A control box for nitrogen purging hangs at the rear of a cleanroom cart. Design its back and side walls. Depths run from the back's outer face, heights from the box's underside, sideways sizes from the middle; the hinge side is negative.

- Two 40 mm uprights stand 550 apart, rear faces at depth 78. The box slides in from behind.
- Deepest device on the back: 117. The door switch, under the top, reaches 126, into the hollow door. The door closes on a frame 630 x 405 at depth 123, with a 9 mm gasket lying 3 inside the frame's edge.
- Top and floor are 1.2 sheets over the walls' ends.
- Gas ports (side, height): -215, 163; 215, 195; 195, 152; 250, 94; 235, 50. Each is a 6 mm tube with a weld crown, between M3 studs 12 above and below.
- A grommet for a 16.5 hole: -215, 137.
- Hinge screws M4, into a tapped 6 mm plate welded inside the wall: depth 111.5, heights 61, 86, 319, 344.
- Foot threads M4, both sides: depth 18, heights 14 and 31.
- Wiped clean; 300 a year.

The walls must fit between two uprights, yet end in a door frame wider than the gap. One sheet does both. It is 542 wide at the back, which leaves 4 beside each upright for sliding in. At depth 78 it steps out to 630, and the steps meet the uprights' rear faces. Only the last 45 of the 123 depth then stand behind the frame.

I choose 1.2 mm stainless 304, laser cut and folded with eight bends, then polished after welding. It needs no paint, and at 300 a year no tool of its own. The folds stiffen the thin sheet, and no seam runs up the walls.

The front edges turn inward as 15 mm lips. The gasket lies from 3 to 12 on them, just past the bend, whose outside radius is 2.4.

The sheet is 402.6 high, so that top and floor complete the 405. Port holes are 6.6, which lets a tube pass with a weld crown up to 0.3 high. The foot holes are 5.4, for pressed-in M4 nuts.

CAD program (FreeCAD, mm):

```python
"""Box shell. Back, sides and wings in one sheet; z = 0 is the box's middle, 202.5 over its underside, and the back's outer face is x = 222."""

import FreeCAD as App
import Part
from FreeCAD import Vector

CART_W, CART_D = 600, 630
DECK_Z = 890
BOX_T = 1.2
BOX_BACK, BOX_STEP, BOX_FRONT = 222, CART_W / 2, 345
BOX_NECK, BOX_HALF = 271, CART_D / 2  # half widths, between and behind the uprights
BOX_Z, BOX_H = DECK_Z + 4, 405
BOX_MID = BOX_Z + BOX_H / 2
BOX_LIP = 15
DOOR_GAP = 2
HINGE_HOLES = 25
HINGE_SPAN = 258
HINGE_X = BOX_FRONT + DOOR_GAP / 2
HINGE_SCREW_ZS = [(a * HINGE_SPAN + b * HINGE_HOLES) / 2 for a in (-1, 1) for b in (-1, 1)]  # from the box's middle
FOOT_X = 240
FOOT_SCREW_ZS = (18, 35)
SHORT_STUB, LONG_STUB = 23, 57
BOSS_STUD_PITCH = 24
WALL_HOLE = 6.6
PORTS = [(215, 1089, SHORT_STUB), (195, 1046, SHORT_STUB), (250, 988, LONG_STUB), (235, 944, LONG_STUB)]  # y, z, length: front, rear, exhaust sample, sense
GROMMET_HOLE = 16.5
WALL_Y = -215
GAS_Z = 1031
FEED_Z = 1057
UP = Vector(0, 0, 1)
NEAR = Vector(0, -1, 0)
SIDES = (-1, 1)


def pair(x, y):
    """Two places that differ only in the sign of their second coordinate."""
    return [(x, -y), (x, y)]


BOSS_HOLES = pair(0, BOSS_STUD_PITCH / 2)


def beside(path, gap):
    """A path moved to its left."""
    points = [Vector(*p) for p in path]
    normals = [UP.cross(b - a).normalize() for a, b in zip(points, points[1:])]
    return [p + (m + n) * (gap / (1 + m.dot(n))) for p, m, n in zip(points, normals[:1] + normals, normals + normals[-1:])]


def folded(path, t, height, r=None):
    """Sheet that lies left of the path, bent with an inside radius of one thickness, or r. Its middle is at z = 0."""
    face, back, r = [Vector(*p) for p in path], beside(path, t), r or t
    section = Part.Face(Part.makePolygon(face + back[::-1] + face[:1]))
    section.translate(UP * (-height / 2))
    sheet = section.extrude(UP * height)
    inner, outer = [], []
    for k in range(1, len(face) - 1):
        turns_left = (face[k] - face[k - 1]).cross(face[k + 1] - face[k]).z > 0
        outer.append(face[k] if turns_left else back[k])
        inner.append(back[k] if turns_left else face[k])
    for corners, radius in ((outer, r + t), (inner, r)):
        # the upright edges have their middles at z = 0, on the corners
        edges = [e for e in sheet.Edges if any(e.CenterOfMass.distanceToPoint(c) < 0.001 for c in corners)]
        sheet = sheet.makeFillet(radius, edges)
    return sheet


def box_plan():
    """Outer face of the shell on the far side, from its lip to the back."""
    return [(BOX_FRONT, BOX_HALF - BOX_LIP), (BOX_FRONT, BOX_HALF), (BOX_STEP, BOX_HALF), (BOX_STEP, BOX_NECK), (BOX_BACK, BOX_NECK)]


def both_sides(path):
    return path + [(x, -y) for x, y in path[::-1]]


def back_hole(y, z, d):
    """Cutter for a hole through the back."""
    return Part.makeCylinder(d / 2, 3 * BOX_T, Vector(BOX_BACK - BOX_T, y, z), Vector(1, 0, 0))


def side_hole(x, y, z, d):
    """Cutter for a hole through a side or wing whose outer face is at y."""
    return Part.makeCylinder(d / 2, 4 * BOX_T, Vector(x, y + 2 * BOX_T, z), NEAR)


shell = folded(both_sides(box_plan()), BOX_T, BOX_H - 2 * BOX_T)

holes = []
for y, z in [(WALL_Y, FEED_Z - BOX_MID)] + [(y, z - BOX_MID) for y, z, _ in PORTS]:
    holes.append(back_hole(y, z, WALL_HOLE))
    for dy, dz in BOSS_HOLES:
        holes.append(back_hole(y + dy, z + dz, 3))  # M3 flush clinch studs
holes.append(back_hole(WALL_Y, GAS_Z - BOX_MID, GROMMET_HOLE))
for z in HINGE_SCREW_ZS:
    holes.append(side_hole(HINGE_X - HINGE_HOLES / 2, -BOX_HALF, z, 4.5))
for s in SIDES:
    for z in FOOT_SCREW_ZS:
        holes.append(side_hole(FOOT_X, s * BOX_NECK, DECK_Z + z - BOX_MID, 5.4))  # M4 clinch nuts

result = shell.cut(holes)
Part.show(result)
```
